- Carries the right drive wheel's gearmotor on a mobile robot, and lets the wheel rise and fall 10 mm.
- Datum: x forward and z up from the wheel axle; y outward from the robot's middle.
- Gearmotor: face at y 190, spigot 50 mm, four M8 in a 52 mm square round the axle, shaft 25 mm. Its box reaches 65.5 mm up and 66 mm inward. Its motor, 64 mm across, runs forward at y 156, z 40. It goes in from below.
- Pivot: 12 mm pin at x 120, z 0, between fixed cheeks at y 100.6 and 197.2; two bushes, 16 mm outside, with 2 mm flanges.
- Swing stop: an M8 screw at x 80, z 0, on the outer side.
- Spring: level seat at x 0, y 152, z 78, with an M6 screw.
- Above: the chassis plate at z 94.5, and from x 60 to 140 a web between the fixed cheeks, underside at z 88.1.
- Worst load: wheel 690 N up at y 222.5, spring 480 N down.
- 300 a year.

The arm has to reach over the gearmotor and still hold a pivot on both sides of it, so it is an upside-down U of 4.76 mm S355, laser-cut and bent. Its top clears the motor by 1.5 mm.

The outer cheek takes the gearmotor. A 26 mm slot, open below, lets the shaft in from underneath. The inner cheek carries only a bush, so it is just 50 mm long.

The wheel stands outside the pivot bushes, which are 84 mm apart. The inner one therefore takes (690 × 32 + 480 × 39)/84 = 490 N. At the inner cheek's root, 50 mm wide and 13 mm from the cheek's middle, that bends the sheet to 490 × 13/189 = 34 MPa, far below the 355 MPa yield. The corner there is still rounded to 4 mm, because every sill loads it.

Bending can't hold two bush seats in line, so both are reamed together afterwards.

The part in OpenSCAD (millimetres):

```openscad
// Right swing arm.
// Here z starts at the floor, so the wheel axle lies at z 62.5; y runs to the robot's left, so this arm lies at negative y.

$fn = 96;

SIDES = [1, -1];  // left, right
THICK = 4.76;
CLEAR_6 = 6.6;
CLEAR_8 = 9;
WHEEL_D = 125;
AXLE_Z = WHEEL_D / 2;
GEAR_FACE = 190;
GEAR_HALF = 38;
GEAR_BOLTS = 52;
SPIGOT_D = 50;
PIVOT_X = 120;
PIVOT_Z = AXLE_Z;
ARM_TOP = 136;
ARM_INNER = 103;
ARM_BOSS_R = 20;
ARM_BEND_R = 7;
ARM_CHEEK = 30;
ARM_ROOT_R = 4;
STOP_ARM = 40;
STOP_HOLE = 8.2;
SHAFT_SLOT = 26;  // lets the gearmotor into the arm from below
BUSH_D = 16;
SPRING_Y = 152;

front = PIVOT_X + ARM_BOSS_R;
boss = PIVOT_Z - ARM_BOSS_R;
low = AXLE_Z - GEAR_HALF;
cheek = PIVOT_X - ARM_CHEEK;
eps = 0.1;

// Square between the centres of the bends, reaching down to the floor
module bend_centres() {
    r = ARM_BEND_R + THICK;
    translate([ARM_INNER + r, r])
        square([GEAR_FACE + THICK - ARM_INNER - 2 * r, ARM_TOP + THICK - 2 * r]);
}

// The section of the bent sheet; the side profile trims its lower end
module bent() {
    difference() {
        offset(r = ARM_BEND_R + THICK) bend_centres();
        offset(r = ARM_BEND_R) bend_centres();
    }
}

module side() {
    difference() {
        offset(r = -10) offset(delta = 10)
            offset(r = 10) offset(delta = -10)
                polygon([[-GEAR_HALF, 160], [-GEAR_HALF, low], [GEAR_HALF, low],
                         [75, boss], [front, boss], [front, 160]]);
        translate([PIVOT_X, PIVOT_Z]) circle(d = BUSH_D);
        translate([PIVOT_X - STOP_ARM, PIVOT_Z]) circle(d = STOP_HOLE);
        translate([0, AXLE_Z]) circle(d = SPIGOT_D + 0.3);
        for (sx = SIDES, sy = SIDES)
            translate([sx * GEAR_BOLTS / 2, AXLE_Z + sy * GEAR_BOLTS / 2])
                circle(d = CLEAR_8);
        translate([-SHAFT_SLOT / 2, 0]) square([SHAFT_SLOT, AXLE_Z]);
    }
}

// the inner cheek is only as long as the pivot needs, and rounded at its root
module cut() {
    slope = 10 / 32;
    intersection() {
        offset(r = ARM_ROOT_R) offset(delta = -ARM_ROOT_R)
            polygon([[-60, 80], [cheek, 80], [cheek, 118],
                     [-60, 118 + (cheek + 60) * slope]]);
        translate([-50, 90]) square([cheek + 50 + eps, 38]);
    }
}

module left_swing_arm() {
    difference() {
        intersection() {
            translate([-GEAR_HALF - eps, 0, 0])
                rotate([90, 0, 90])
                    linear_extrude(front + GEAR_HALF + 2 * eps) bent();
            translate([0, 250, 0])
                rotate([90, 0, 0])
                    linear_extrude(250) side();
        }
        linear_extrude(160) cut();
        translate([0, SPRING_Y, ARM_TOP - 1])
            cylinder(d = CLEAR_6, h = THICK + 2);
    }
}

mirror([0, 1, 0]) left_swing_arm();
```
